An upright wall carries a precision slide and, on its top, an optical sensor. Datum: front lower corner of the rail face; y rearward, z up.

- Two rails, 12 wide, 120 long, parallel: M3 at z 32 and 102, y 31 to 131 in steps of 25.
- Screw blocks, bolted from behind: M4 at y 6 and 156, z 47 and 87. Screw axis 12 before the face; thrust 1,340 N at peak.
- Motor plate on the end at y 203: M4 at z 40 and 94.
- Foot, 6 behind the face: M5 at y 15, 73, 131, 189; 4 mm dowels at y 30 and 174.
- Sensor bridge at z 116: M5 at y 167, 181, 195.
- Ribs behind: M4 at y 43 and 176, z 52 and 82; heads must not stand proud.
- Hood: M3 at y 186, z 41 and 93. Cable tie: M3 at (140, 47). Earth: M4 at (182, 14).
- Two 14 mm lead bushes at y 102 and 158, z 9.
- 300 yearly.

Parallel rails matter most here, so both seats are milled in one clamping: grooves 12.1 mm wide and 1 mm deep that line the rails up without a gauge. They run the full length, which lets the cutter pass straight through. The 0.1 mm of play would let a rail skew, so both rails are pushed against the upper edges of their grooves while their screws are tightened.

I choose 6061 plate, finished to 12 mm. That centres the foot's M5 threads and dowels, 6 mm from either face. Peak thrust acts 18 mm from the wall's middle, so 1,340 N gives 24 N m. Across the section with a bush hole and two screw holes that is about 12 MPa; thickness serves stiffness and threads, not strength.

The foot has one reamed hole and one slot for the dowels, so their spacing need not be exact. Rib screws sink 4.5 mm into the rail face. Holes in the top and rear edges are drilled in a jig, and the wall is anodised with its foot and the earth stud's seat masked.

The part in CadQuery (millimetres):

```python
"""Stage wall. Origin at the foot of the face that carries the rails, 130 behind the brief's datum: y here is the brief's less 130.
Heights among the constants count from 18 below the foot; here() takes these off."""

import cadquery as cq


def span(size, middle=0):
    return middle - size / 2, middle + size / 2


PITCH = {2: 0.4, 2.5: 0.45, 3: 0.5, 4: 0.7, 5: 0.8}
CLEAR = {2: 2.4, 2.5: 2.9, 3: 3.4, 4: 4.5, 5: 5.5, 6: 6.6}
COUNTERBORE = {2.5: 5.5, 3: 6.5, 4: 8, 5: 10}
DOWEL_D = 4
DOWEL_DEEP = 6.5
REAM_STOCK = 0.2
DOWEL_SLOT_L, DOWEL_SLOT_W = DOWEL_D + 1, DOWEL_D + 0.04  # over a pair's second dowel: their distance may be 0.5 off either way
BASE_T = 10
CHUCK_Y = -64.5
SLIDE_RANGE = (-20, 51)
MID_STROKE_Y = CHUCK_Y + sum(SLIDE_RANGE) / 2
STAGE_T = 8
STAGE_Z = BASE_T + STAGE_T
WALL_T, WALL_TOP = 12, 134
WALL_FEET, WALL_DOWELS = (-115, -57, 1, 59), (-100, 44)
RIB_Y = (-87, 46)
M4_SUNK = 4.5
RIB_SCREW_Z = (70, 100)
RIB_SCREWS = [(y, z) for y in RIB_Y for z in RIB_SCREW_Z]
RAIL_W = 12
RAIL_PITCH = 25
RAIL_SINK = 1
RAIL_SLOT = RAIL_W + 0.1
RAIL_L = 120
RAIL_Y = MID_STROKE_Y
RAIL_SPREAD = 70
SCREW_Z = 85
RAIL_Z = span(RAIL_SPREAD, SCREW_Z)
CARRIAGE_L = 64
OVERRUN = 1.5
BLOCK_T = 12
BLOCK_PITCH = 40
FRONT_BLOCK_Y = CHUCK_Y + SLIDE_RANGE[0] - CARRIAGE_L / 2 - OVERRUN
REAR_BLOCK_Y = CHUCK_Y + SLIDE_RANGE[1] + CARRIAGE_L / 2 + OVERRUN
BLOCK_SCREWS = [(y, z) for y in (FRONT_BLOCK_Y - BLOCK_T / 2, REAR_BLOCK_Y + BLOCK_T / 2) for z in span(BLOCK_PITCH, SCREW_Z)]
SLIDE_MOTOR_Y = REAR_BLOCK_Y + 61
MOTOR_PLATE_T = 8
WALL_Y = (FRONT_BLOCK_Y - BLOCK_T, SLIDE_MOTOR_Y - MOTOR_PLATE_T)
MOTOR_PLATE_SCREWS = span(54, SCREW_Z)
HOOD_L = 30
HOOD_PITCH = 52
HOOD_Y = WALL_Y[1] - 2 - HOOD_L / 2
HOOD_SCREWS = [(HOOD_Y, z) for z in span(HOOD_PITCH, SCREW_Z)]
BRIDGE_SCREWS = (37, 51, 65)
SENSOR_PORT, FAN_PORT = (-28, 27), (28, 27)  # leads pass the wall here; the rear hole lies behind the travel of a flag under the carriage
WALL_PORT_D = 14
EARTH_STUD = (52, 32)
TIE_MOUNTS = {"wall": (10, 65)}


def drill(d, depth, core, core_depth):
    """A blind hole along +z that ends in the drill's point."""
    return (
        cq.Workplane("XZ")
        .polyline([
            (0, 0),
            (d / 2, 0),
            (d / 2, depth),
            (core / 2, depth),
            (core / 2, core_depth),
            (0, core_depth + 0.3 * core),
        ])
        .close()
        .revolve(360, (0, 0, 0), (0, 1, 0))
        .val()
    )


def tap(d, depth):
    """Blind tapped hole: the core hole runs three pitches past the thread."""
    return drill(d, depth, d - PITCH[d], depth + 3 * PITCH[d])


def ream(d, depth):
    """Blind reamed hole: the drill runs on past the reamer."""
    return drill(d, depth, d - REAM_STOCK, depth + 1)


def rail_holes(length, middle=0):
    count = int(length // RAIL_PITCH) + 1
    return [middle + RAIL_PITCH * (k - (count - 1) / 2) for k in range(count)]


RAIL_SCREWS = [(y, z) for z in RAIL_Z for y in rail_holes(RAIL_L, RAIL_Y)]


def here(points):
    return [(y, z - STAGE_Z) for y, z in points]


height, middle = WALL_TOP - STAGE_Z, WALL_T / 2
length = WALL_Y[1] - WALL_Y[0]

# each of these planes faces into the wall
rail_face = cq.Workplane("YZ")
foot = cq.Workplane("XY")
top = cq.Workplane("YX", origin=(0, 0, height))
rear = cq.Workplane("XZ", origin=(0, WALL_Y[1], 0))

wall = cq.Workplane("XY", origin=(0, WALL_Y[0], 0)).box(WALL_T, length, height, centered=False)

# seats that line the rails up
wall = (
    wall.copyWorkplane(rail_face)
    .pushPoints(here([(sum(WALL_Y) / 2, z) for z in RAIL_Z]))
    .rect(length, RAIL_SLOT)
    .cutBlind(RAIL_SINK)
)

# holes through the wall
for points, d in (
    (RAIL_SCREWS + HOOD_SCREWS + [TIE_MOUNTS["wall"]], 3),
    (BLOCK_SCREWS + RIB_SCREWS, CLEAR[4]),
    ([SENSOR_PORT, FAN_PORT], WALL_PORT_D),
    ([EARTH_STUD], 4),
):
    wall = wall.copyWorkplane(rail_face).pushPoints(here(points)).circle(d / 2).cutThruAll()

# counterbores of the rib screws
wall = (
    wall.copyWorkplane(rail_face)
    .pushPoints(here(RIB_SCREWS))
    .circle(COUNTERBORE[4] / 2)
    .cutBlind(M4_SUNK)
)

# a reamed hole for the first dowel, which sets the place, and a slot for the second, which sets only the angle
dowel_hole = ream(DOWEL_D, DOWEL_DEEP)
wall = (
    wall.copyWorkplane(foot)
    .pushPoints([(middle, WALL_DOWELS[0])])
    .cutEach(lambda loc: dowel_hole.moved(loc), True)
    .copyWorkplane(foot)
    .pushPoints([(middle, WALL_DOWELS[1])])
    .slot2D(DOWEL_SLOT_L, DOWEL_SLOT_W, 90)
    .cutBlind(DOWEL_DEEP)
)

# tapped holes in the foot, the top and the rear end
foot_tap, bridge_tap, motor_tap = tap(5, 15), tap(5, 12), tap(4, 10)
wall = (
    wall.copyWorkplane(foot)
    .pushPoints([(middle, y) for y in WALL_FEET])
    .cutEach(lambda loc: foot_tap.moved(loc), True)
    .copyWorkplane(top)
    .pushPoints([(y, middle) for y in BRIDGE_SCREWS])
    .cutEach(lambda loc: bridge_tap.moved(loc), True)
    .copyWorkplane(rear)
    .pushPoints(here([(middle, z) for z in MOTOR_PLATE_SCREWS]))
    .cutEach(lambda loc: motor_tap.moved(loc), True)
)

result = wall
```
